An air cylinder of 25 mm bore needs a front end that closes it, guides its rod and fixes it to a block. Datum: the block's seat face, on the rod axis.

- Block: 27 mm bore through the seat; M5 threads at (14, 14) and (-14, -14) mm; side walls 44 apart; 38 high.
- Barrel behind: 30 mm outside, mouth 27.4 mm wide and 4 deep, its first 1.4 a ramp down from 28.4, then M27 x 1 to 9 deep. It seals on an O-ring 24 x 1.5.
- Rod 10 mm, in a bush 10 x 14 x 8 and a wiper seal 10 x 14, 3.2 wide. A reduced neck on the rod comes to 9.5 mm before the seat when the slide rests fully in, and must not rest under the seal.
- Port G 1/8 to ISO 16030 on top, gasket flat 15 mm.
- 0.7 MPa; a rubber stop, 15 to 22.5 mm across, strikes the inner face with 2.8 kN. The rear stop pulls equally on the barrel.
- 1,200 a year.

The port decides the flange: its gasket needs a 15 mm flat, so the flange is 15 mm thick. At 40 x 37 mm it fits between the walls and under the block's top. I saw it from 6061 flat bar, turn both ends, then mill the port and drill the screw holes.

In front, a 26.7 mm pilot 2.5 mm long centres the cover, and a 21 mm nose carries the seal. The nose stops 9 mm out, short of the rod's neck. Behind, an 8.5 mm spigot has a land, the O-ring groove and the M27 x 1 thread. The land keeps the ring in the smooth part of the barrel's mouth.

The bush goes in from the rear, through a 14 mm bore that stays open behind it. Air enters there by a 3 mm drilling and flows round the rod.

The screws lie on a diagonal through the axis, so they share the rearward knock: 1,400 N each, 99 MPa.

The part in build123d (millimetres):

```python
"""Front cover."""

import math
from build123d import *

EDGE = 0.3  # broken edges and the mouths of holes
LEAD_IN = 0.5
CORNER_R = 0.5
CLEARANCE = {5: 5.5, 6: 6.6, 8: 8.5}
PORT_D, PORT_PITCH, PORT_DRILL = 9.728, 0.907, 8.8
PORT_FACE_D, PORT_THREAD_L = 15, 7.5  # ISO 16030: the gasket's flat, and 7.4 or more of full thread
PORT_TAP_LEAD = 2 * PORT_PITCH
PORT_TAP_DEPTH = PORT_THREAD_L + PORT_TAP_LEAD  # front port
PORT_DRILL_DEPTH, ORIFICE_D = 10.7, 3  # front port, with a flat floor
NOSE_BORE = 27
FLANGE_SCREW = 5
FLANGE_SCREW_OFFSET = 14
COVER_THREAD, COVER_PITCH, SPIGOT_L = 27, 1, 8.5  # M27 x 1 with four turns engaged
RING_ROOT_D = 25
RING_GROOVE_W = 2.2
RING_GLAND = 1.2
MOUTH_D = RING_ROOT_D + 2 * RING_GLAND
LAND_D, LAND_L = MOUTH_D - 0.2, 1.5  # under the ramp in the barrel's mouth: keeps the O-ring on the full seat
FLANGE_W, FLANGE_H = 40, 37
FLANGE_T = PORT_FACE_D
NOSE_D, NOSE_L = 21, 9
PILOT_D, PILOT_L = NOSE_BORE - 0.3, 2.5
WIPER_BORE, WIPER_LIP = 12, 1
ROD_SEAL_D, ROD_SEAL_GROOVE_W = 14, 3.5
THROAT_D, THROAT_L = 10.6, 1
ROD_BUSH_D = 14
FLANGE_SCREWS = [(side * FLANGE_SCREW_OFFSET, side * FLANGE_SCREW_OFFSET) for side in (1, -1)]  # y, z: on a diagonal
THROAT_X = -NOSE_L + WIPER_LIP + ROD_SEAL_GROOVE_W  # in the front cover, from the flange's seat
COVER_FACE_X = FLANGE_T + SPIGOT_L


def outline(points, plane=Plane.XY):
    """A closed half section through points (along the axis, radius), or (radius, along the axis) on Plane.XZ."""
    with BuildSketch(plane) as section:
        with BuildLine():
            Polyline(*points, close=True)
        make_face()
    return section.sketch


def hole_form(*steps):
    """A hole that goes down from the origin, through steps (diameter, depth)."""
    points = [(0, 0), *[(d / 2, -depth) for d, depth in steps]]
    with BuildPart() as form:
        revolve(outline(points + [(0, points[-1][1])] * (points[-1][0] > 0), Plane.XZ), Axis.Z)
    return form.part


def chamfered(d, depth, chamfer_size=EDGE):
    """The steps of a plain hole with a chamfered mouth."""
    return (d + 2 * chamfer_size, 0), (d, chamfer_size), (d, depth)


def facing_front(x):
    return Plane((x, 0, 0), x_dir=(0, -1, 0), z_dir=(-1, 0, 0))


def facing_rear(x):
    return Plane.YZ.offset(x)


def facing_up(x, z):
    return Plane((x, 0, z), x_dir=(1, 0, 0), z_dir=(0, 0, math.copysign(1, z)))


def spigot(shoulder, way):
    """A cover's land, O-ring groove and thread, from its shoulder to its inner face."""
    r, root, lead, groove_end = COVER_THREAD / 2, RING_ROOT_D / 2, 0.7 * COVER_PITCH, LAND_L + RING_GROOVE_W
    steps = [(0, LAND_D / 2), (LAND_L, LAND_D / 2), (LAND_L, root), (groove_end, root), (groove_end, r), (SPIGOT_L - lead, r), (SPIGOT_L, r - lead)]
    return [(shoulder + way * x, radius) for x, radius in steps]


nose = outline([(0, 0), (-NOSE_L, 0), (-NOSE_L, NOSE_D / 2 - LEAD_IN), (-NOSE_L + LEAD_IN, NOSE_D / 2), (-PILOT_L, NOSE_D / 2),
                (-PILOT_L, PILOT_D / 2 - LEAD_IN), (-PILOT_L + LEAD_IN, PILOT_D / 2), (0, PILOT_D / 2)])
thread = outline([(FLANGE_T, 0), *spigot(FLANGE_T, 1), (COVER_FACE_X, 0)])
throat, length = NOSE_L + THROAT_X, NOSE_L + COVER_FACE_X
rod_way = hole_form(*chamfered(WIPER_BORE, WIPER_LIP), (ROD_SEAL_D, WIPER_LIP), (ROD_SEAL_D, throat), (THROAT_D, throat), (THROAT_D, throat + THROAT_L),
                    (ROD_BUSH_D, throat + THROAT_L), (ROD_BUSH_D, length - LEAD_IN), (ROD_BUSH_D + 2 * LEAD_IN, length))
port = hole_form(*chamfered(PORT_D, PORT_TAP_DEPTH), (PORT_DRILL, PORT_TAP_DEPTH), (PORT_DRILL, PORT_DRILL_DEPTH), (ORIFICE_D, PORT_DRILL_DEPTH), (ORIFICE_D, FLANGE_H / 2))
screw_hole = hole_form(*chamfered(CLEARANCE[FLANGE_SCREW], FLANGE_T))
with BuildPart() as cover:
    with BuildSketch(Plane.YZ) as flange:
        Rectangle(FLANGE_W, FLANGE_H)
        fillet(flange.vertices().group_by(Axis.Y)[0], CORNER_R)  # the top is faced for the gasket
    extrude(amount=FLANGE_T)
    revolve(nose, Axis.X)
    revolve(thread, Axis.X)
    with Locations(facing_front(-NOSE_L)):
        add(rod_way, mode=Mode.SUBTRACT)
    with Locations(facing_up(FLANGE_T / 2, FLANGE_H / 2)):
        add(port, mode=Mode.SUBTRACT)
    with Locations(facing_rear(FLANGE_T)), Locations(*FLANGE_SCREWS):
        add(screw_hole, mode=Mode.SUBTRACT)

result = cover.part
```
